Spacer posts carry the upper deck of a quadcopter over its arm clamps.

- The gap from clamp to upper deck is 17.5 mm, and must match taller posts that stand elsewhere between the decks.
- An M3 screw enters 6 mm from below and holds an arm. Another enters 5.5 mm from above and holds the deck. Both are tightened to 0.9 N m.
- The builder has one hex key and no spanner, so the post is steadied by hand while a screw starts.
- On two of the four, a soft ring with a 5.8 mm bore grips the top 5 mm and needs some stretch to hold.
- The battery above presses with 21 N at full thrust, shared by several posts.
- Every gram counts. Outdoor use, wet grass.
- 4,000 a year.

At 17.5 mm the post falls between the usual stock lengths, so it is turned from bar. Aluminium 6061-T6 is light and takes an M3 thread well, and anodising keeps the wet off.

The ends are 6 mm across, which stretches the ring's 5.8 mm bore by 0.2 mm and leaves 1.5 mm of wall outside the thread, or 1.3 mm under the knurl. Between the two 4 mm collars the body drops to 5 mm to save weight. The ring's lowest 1 mm therefore hangs free, and only the 4 mm above it grip. That misses the 5 mm asked for: the collars must be 5 mm long, both of them so that the post still fits either way up, which adds 0.05 g. The threads run on into the waist, where the wall is 1 mm. A screw at 0.9 N m pulls with about 1,500 N, but only the last 1.2 mm of the lower screw's 6 mm lies in the waist, which so takes at most about a fifth: 300 N, or 24 MPa. The whole pull presses on the post's end face, 5.4 mm across within its chamfer and with a 3 mm hole. That is 95 MPa, under half of the 276 MPa at which 6061-T6 yields. A 2.5 mm hole runs right through, so one drilling serves both threads. Each is tapped 8 mm deep, which takes the 6 mm and 5.5 mm screw ends with room to spare.

Both collars carry a shallow diamond knurl, 0.2 mm deep, for the fingers. The end edges are chamfered 0.3 mm, which also helps the soft ring over.

The part in FreeCAD (millimetres):

```python
"""Short standoff."""

import FreeCAD as App
import Part
from FreeCAD import Vector

PLATE_T = 2.5
ARM_T = 5
M3 = 3
LONG_POST = 25
SHORT_POST = LONG_POST - ARM_T - PLATE_T
POST_D, POST_WAIST_D, POST_COLLAR, POST_TAPER, POST_CHAMFER = 6, 5, 4, 0.8, 0.3
POST_CORE_D, POST_THREAD = 2.5, 8  # drilled through and tapped this deep from each end
KNURL_COUNT, KNURL_ROWS, KNURL_ROW_PITCH = 14, 3, 0.85  # diamonds round and along each collar
KNURL_DIAMOND, KNURL_DEPTH = (1.4, 1.8), 0.2


def knurl_diamond():
    """One dent of the knurl, with its point toward -x."""
    across, along = KNURL_DIAMOND
    x = KNURL_DEPTH / 4
    base = Part.makePolygon([Vector(x, across / 2, 0), Vector(x, 0, along / 2), Vector(x, -across / 2, 0),
                             Vector(x, 0, -along / 2), Vector(x, across / 2, 0)])
    return Part.makeLoft([base, Part.Vertex(-KNURL_DEPTH, 0, 0)], True, True)


length = SHORT_POST

collar, waist = POST_D / 2, POST_WAIST_D / 2
half = [(POST_CORE_D / 2, POST_THREAD), (M3 / 2, POST_THREAD), (M3 / 2, 0), (collar - POST_CHAMFER, 0),
        (collar, POST_CHAMFER), (collar, POST_COLLAR), (waist, POST_COLLAR + POST_TAPER)]
profile = half + [(r, length - z) for r, z in reversed(half)]
points = [Vector(r, 0, z) for r, z in profile]
post = Part.Face(Part.makePolygon(points + points[:1])).revolve(Vector(0, 0, 0), Vector(0, 0, 1), 360)

diamond, middle = knurl_diamond(), (POST_COLLAR + POST_CHAMFER) / 2
for z in (middle, length - middle):
    for row in range(KNURL_ROWS):
        height = z + (row - (KNURL_ROWS - 1) / 2) * KNURL_ROW_PITCH
        for i in range(KNURL_COUNT):
            angle = (90 + row * 180 + i * 360) / KNURL_COUNT
            dent = diamond.translated(Vector(collar, 0, height))
            dent.rotate(Vector(0, 0, 0), Vector(0, 0, 1), angle)
            post = post.cut(dent)

result = post
Part.show(result)
```
